A driverless truck carries its sensors on a mast with two legs. A cross-piece is needed between the legs, to tie them together and to carry a camera that looks down the truck.

Datum: midway between the legs, abreast of the camera's centre, at the height of the camera's seat; y to the right, x to the rear.

1. The legs' flat inner faces are at y = -165.5 and 165.5. From the seat's height to 65 mm above it, they cover at least x = -42 to 30. They are mild steel sheet, painted once the mast is complete.
2. The camera weighs 0.26 kg and hangs from a level seat, centred at y = 80. Two M4 screws hold it, 58 mm to either side. Its two leads leave upward at its centre, through a bush of Ø10.
3. The leads run from there into the right leg, through a Ø16 hole 32.5 mm above the seat and 4 mm ahead of the camera's centre. They must not hang free.
4. The camera is replaced with a screwdriver or key from below only.
5. 150 a year.

The camera weighs almost nothing, so the tie between the legs and the way for the leads set the shape. I bend a channel from 3 mm mild steel: 65 mm high, 46 mm deep and 331 mm long, to fit between the legs and be welded to them. A flat bar would tie them too, but the leads would hang in view. Here they lie inside, and the hole in the leg opens at the middle of the channel's height.

The lower flange is the camera's seat. A Ø12 hole at the camera's centre passes the leads' bush.

Three millimetres is thin for an M4 thread, and a loose nut inside couldn't be held from below. So two Ø5.4 holes take clinch nuts, pressed in before welding. The bends have an outer radius of 6 mm. The blank is laser-cut, needs two bends, and is painted with the mast.

CAD program (CadQuery, mm):

```python
"""Mast beam, drawn in the truck's coordinates: the brief's datum is at (-331, 0, 1030)."""

import cadquery as cq

LEG_Y = 190
LEG_T = 2
HOOP_D = 45
LEG_W = HOOP_D + 2 * LEG_T
BEAM_X, BEAM_Z, BEAM_DEEP, BEAM_T = -306, (1030, 1095), 46, 3
CAMERA_AT = (-331, 80)
CAMERA_PITCH = 116
CLINCH_HOLE = {4: 5.4, 5: 6.4}  # self-clinching nuts, for threads in thin sheet

(low, top), front = BEAM_Z, BEAM_X - BEAM_DEEP
length = 2 * LEG_Y - LEG_W

# The channel's hollow, open to the front
hollow = (
    cq.Workplane("XY", origin=(front, 0, low + BEAM_T))
    .box(BEAM_DEEP - BEAM_T, length, top - low - 2 * BEAM_T, centered=(False, True, False))
    .edges("|Y and >X")
    .fillet(BEAM_T)
)

beam = (
    cq.Workplane("XY", origin=(front, 0, low))
    .box(BEAM_DEEP, length, top - low, centered=(False, True, False))
    .edges("|Y and >X")
    .fillet(2 * BEAM_T)
    .cut(hollow)
)

# Camera holes, through the lower flange only
beam = (
    beam.copyWorkplane(cq.Workplane("XY", origin=(*CAMERA_AT, low)))
    .pushPoints([(0, -CAMERA_PITCH / 2), (0, CAMERA_PITCH / 2)])
    .circle(CLINCH_HOLE[4] / 2)
    .cutBlind(BEAM_T)
    .pushPoints([(0, 0)])
    .circle(12 / 2)
    .cutBlind(BEAM_T)
)

result = beam
```
